Two deep-groove ball bearings, 25 × 47 × 12 mm, carry a robot's drive wheel. Their inner rings sit on a ground 25.005 mm axle and must be kept apart while a nut clamps them against the axle's shoulder.

The housing's shoulders hold the outer rings 10.0 mm apart. The inner rings' side faces reach from 25 to about 32 mm in diameter; beyond that come the seals, which must not be touched. The inner rings have small rounded edges at the bore.

Allow 5 kN from the nut. The part turns with the axle at up to 86 rpm, in a greased space behind a shaft seal, though some damp may get in over the years. Each robot has two driven wheels, so we need 200 a year.

The length decides how the bearings run. If this ring were shorter than the distance between the housing's shoulders, the nut would squeeze the balls. With both at a bare 10 mm, about half the rings would come out shorter than the distance in their housings. So I draw the ring at 10.03 mm, and have both ends faced after parting off, to a length of 10.02 to 10.04 and parallel within 0.01. Of the housing's designer I ask that the distance be held at 9.98 to 10.02. The ring is then never the shorter of the two, and adds at most 0.06 mm of end play.

It is turned from 303 stainless bar, which cuts easily and won't rust onto the axle. The bore is 25.2, so it slides over the ground seat without scoring it. The outside is 31, just inside the rings' faces and clear of the seals.

Chamfers of 0.5 at the bore and 0.3 outside leave end faces from 26.2 to 30.4 mm, or 187 mm². Under 5 kN that is 27 MPa, far below what the steel can bear, so the spacer keeps its length.

The model, in CadQuery:

```python
"""Axle spacer."""

import cadquery as cq

AXLE_BEARINGS = (7, 29)  # where the two bearings start along the axle; each is 12 wide
AXLE_GAP = AXLE_BEARINGS[1] - AXLE_BEARINGS[0] - 12  # between the housing's shoulders, 9.98 to 10.02
AXLE_SPACER_L = AXLE_GAP + 0.03  # 10.02 to 10.04, never shorter than the gap; ends parallel within 0.01

result = (
    cq.Workplane("XY")
    .circle(31 / 2)
    .circle(25.2 / 2)
    .extrude(AXLE_SPACER_L)
    .faces("|Z")
    .edges(cq.selectors.RadiusNthSelector(0))
    .chamfer(0.5)
    .faces("|Z")
    .edges(cq.selectors.RadiusNthSelector(-1))
    .chamfer(0.3)
)
```
